On a folding two-blade propeller, each blade turns on a steel bush that stands up from the hub. This piece joins the free ends of the two bushes, so that they do not bend outward as the propeller spins. The bushes are 44 mm apart, 7 mm in diameter, chamfered 0.3 mm at the top and tapped M4. They end 12.6 mm above the hub's face. The blade roots, 25 mm across, and their washers, up to 18 mm across, need 11.6 mm of that height. At 5,500 rpm each blade pulls outward with about 1,450 N, shared between the hub and this piece. It must stay light and balanced. Outdoor use; 360 a year.

The two blades pull in opposite directions, so this is a tie bar. Half of one blade's pull is 725 N. Across a waist 12 mm wide and 3 mm thick, that is 725 / 36 = 20 MPa. The bushes pull near the underside, 1.15 mm below the middle of the thickness, so the waist also bends. With its section modulus of 18 mm³, that adds up to 725 × 1.15 / 18 = 46 MPa. The sum of 66 MPa still leaves ample margin for start-stop cycles.

The pull must not reach the screws. Underneath, each end has a seat 7.1 mm across and 1 mm deep that takes the top of the bush. Below the bush's 0.3 mm chamfer, the seat's edge carries 725 N on about 4.9 mm², or 148 MPa. If the hub's end took none of the pull it would be 296, over the 276 at which 6061 yields, so I choose 7075. The M4 screws, through 4.2 mm holes, only hold the cap down.

Round ends of 21 mm cover the washers. Blends of 8 mm radius lead into the waist, which saves weight where little is needed. The outline is laser cut from 3 mm sheet and the seats are milled. The piece is then anodised black, as bare 7075 pits outdoors, above all against steel bushes. It is symmetrical, so it adds no imbalance of its own.

CAD program (build123d, mm):

```python
"""Hub cap. Its underside, with the seats, lies on z = 0, which is 11.6 mm above the hub's face."""

from build123d import *

PIVOT_R = 22
BUSH_SPIGOT = 1
CAP_SEAT_D = 7.1
CAP_T, CAP_W, CAP_WAIST, CAP_HOLE = 3, 21, 12, 4.2
ON_BASE = (Align.CENTER, Align.CENTER, Align.MIN)
Z = Vector(0, 0, 1)


def rod(at, way, d, length, mode=Mode.ADD):
    with Locations(Plane(at, z_dir=way)):
        Cylinder(d / 2, length, align=ON_BASE, mode=mode)


def hole(at, way, d, depth):
    rod(at, way, d, depth, Mode.SUBTRACT)


with BuildPart() as cap:
    with BuildSketch() as sketch:
        Rectangle(2 * PIVOT_R, CAP_WAIST)
        with Locations((PIVOT_R, 0), (-PIVOT_R, 0)):
            Circle(CAP_W / 2)
        fillet(sketch.vertices().filter_by(lambda v: abs(abs(v.Y) - CAP_WAIST / 2) < 0.01), 8)
        with Locations((PIVOT_R, 0), (-PIVOT_R, 0)):
            Circle(CAP_HOLE / 2, mode=Mode.SUBTRACT)
    extrude(amount=CAP_T)
    for side in (1, -1):
        hole((side * PIVOT_R, 0, 0), Z, CAP_SEAT_D, BUSH_SPIGOT)

result = cap.part
```
